A drone's spray tank is moulded in HDPE with a plain round opening. It needs a threaded filler mouth, made separately and welded on.

Datum: the mouth's axis and its upper rim.
- Tank: 89 mm hole in a 3 mm wall, on a flat seat 110 mm across.
- Cap: M100 x 3. Its skirt reaches 12.5 mm below the rim when tight, and its flat gasket, 3 mm thick and squeezed by 0.5 mm when tight, covers 85 to 97 mm diameter.
- A basket strainer hangs in the mouth: 84.7 mm body, and a 91.5 mm rim, 0.6 mm thick, that must not hold the gasket off.
- Filled from an open can, so the clear opening should be as wide as the strainer allows.
- Must seal when closed by hand, against sloshing pesticide; the tank is vented.
- 300 a year.

Welding to an HDPE tank means HDPE here too. A tool isn't worth making for 300 round parts a year, so I turn them.

The bore is 85 mm, just wide enough for the basket. A flange 108 mm across and 2 mm thick rests on the tank's seat and is spin-welded to it. An 88.5 mm pilot below it, 3 mm long, centres the part in the 89 mm hole. A pilot as wide as the hole would have no clearance, and could jam instead of spinning.

The M100 x 3 thread is 10.5 mm long, three and a half turns, with a plain nose that helps the cap start straight. A 3 mm groove ends the thread above the flange. The flange's top lies 15.5 mm below the rim, so the cap's skirt stays 3 mm clear of it.

Only a lip 1.5 mm wide is meant to meet the gasket, so that the force of a hand gives enough pressure to seal. Inside it a ledge 1.5 mm lower carries the strainer's 0.6 mm rim. That leaves 0.9 mm above the rim, and the lip sinks 0.5 mm into the gasket, so the rim stays 0.4 mm clear. With a ledge only 1 mm lower, the rim would touch the gasket by 0.1 mm and take some of the hand's force.

The part in CadQuery (millimetres):

```python
"""Filler neck."""

import cadquery as cq

TANK_WALL = 3
FILLER_D = 100
FILLER_NECK_L = 17.5
FILLER_BORE = 85
NECK_PITCH, NECK_NOSE, NECK_CHAMFER, NECK_PILOT_WALL = 3, 2, 1, 1.75  # the pilot spins freely in the tank's 89 mm hole
NECK_FLANGE, NECK_FLANGE_T, NECK_GROOVE = 4, 2, 3
LIP_W, LIP_H = 1.5, 1.5  # narrow, so that a hand squeezes the gasket, and high enough to keep it off the strainer's rim

NECK_RELIEF = 1.5 * NECK_PITCH
thread_d = FILLER_D
length = FILLER_NECK_L
bore = FILLER_BORE

# A flanged spin-weld fitting, driven by its own thread. A neck moulded with the tank would take split rings besides the mould's two halves
crest, root, pilot, shoulder = thread_d / 2, (thread_d - NECK_RELIEF) / 2, bore / 2 + NECK_PILOT_WALL, NECK_FLANGE_T - length
nose = ((root, 0), (root, -NECK_NOSE), (crest, -NECK_NOSE - NECK_CHAMFER))
flange = ((root, shoulder), (crest + NECK_FLANGE, shoulder), (crest + NECK_FLANGE, -length), (pilot, -length), (pilot, -length - TANK_WALL))
outside = (*nose, (crest, shoulder + NECK_GROOVE), (root, shoulder + NECK_GROOVE), *flange)

result = (
    cq.Workplane("XZ")
    .polyline([(bore / 2, -LIP_H), (root - LIP_W, -LIP_H), (root - LIP_W, 0), *outside, (bore / 2, -length - TANK_WALL)])
    .close()
    .revolve(360, (0, 0), (0, 1))
)
```
